After a generator's stator is wound, each slot's open mouth must be closed so that no wire can touch the teeth or work its way out.

- Slots: 36 in a 268 mm long core, 24 of them 20 mm deep and 12 only 8 mm deep. One part should fit all.
- The mouth is 3 mm wide. Behind it, at a radius of 80 mm, the slot opens to 7 mm and widens by 0.15 mm per mm of depth.
- A 0.3 mm insulating liner covers both flanks from that radius outward and projects 5 mm from each end of the core.
- The slots are skewed by 10° from end to end.
- Fitted from one end, over the finished winding.
- 240 V, class H (180 °C), then dipped in varnish.
- Need: 720,000 a year.

A flat strip would close the mouth but leave a seam at each edge, where a wire could find the tooth. I fold the strip into a shallow channel instead. Its back bridges the 3 mm mouth, and its two legs reach 4.5 mm down inside the liner, so any path from wire to iron has to run round that lap.

The back is 6.4 mm wide, the 7 mm slot less two liners, and the legs spread with the slot. At 4.5 mm they also fit the 8 mm slots, so one part does for all 36. The length is 278 mm, level with the liner's projecting ends.

Aramid paper stands class H and takes varnish. At 0.5 mm it is stiff enough to push in from the end, yet still twists with the skew, which a rigid moulded wedge would resist. It is cut on a steel-rule die and creased hot, which suits hundreds of thousands a year.

The part in FreeCAD (millimetres):

```python
"""Slot wedge. A channel that caps the winding, with its legs lapped inside the liner."""

import math
import FreeCAD as App
import Part
from FreeCAD import Vector

CORE_Y = (76, 344)
SLOT_R = 80
SLOT_W = 7
SLOT_FLARE = 0.15
WEDGE_T = 0.5
WEDGE_LAP = 4.5
PAPER = 0.3
CUFF = 5

start, end = CORE_Y[0] - CUFF, CORE_Y[1] + CUFF
near, far = ((SLOT_W + SLOT_FLARE * depth) / 2 - PAPER for depth in (0, WEDGE_LAP))
lean = math.atan(SLOT_FLARE / 2)

# Up one side of the liner, across the slot's mouth and down the other.
outside = [(SLOT_R + WEDGE_LAP, far), (SLOT_R, near), (SLOT_R, -near), (SLOT_R + WEDGE_LAP, -far)]

# The inside of the sheet, with its ends square to the legs.
tip_x = SLOT_R + WEDGE_LAP + WEDGE_T * math.sin(lean)
tip_z = far - WEDGE_T * math.cos(lean)
corner_x = SLOT_R + WEDGE_T
corner_z = near + WEDGE_T * math.tan(lean) - WEDGE_T / math.cos(lean)
inside = [(tip_x, -tip_z), (corner_x, -corner_z), (corner_x, corner_z), (tip_x, tip_z)]

points = [Vector(x, start, z) for x, z in outside + inside]
section = Part.Face(Part.makePolygon(points + points[:1]))
wedge = section.extrude(Vector(0, end - start, 0))

# The inside radius of each bend is one thickness.
for x, radius in ((SLOT_R, 2 * WEDGE_T), (corner_x, WEDGE_T)):
    bends = [e for e in wedge.Edges
             if abs(e.Length - (end - start)) < 1e-6
             and abs(e.CenterOfMass.x - x) < 1e-6]
    wedge = wedge.makeFillet(radius, bends)

result = wedge
Part.show(result)
```
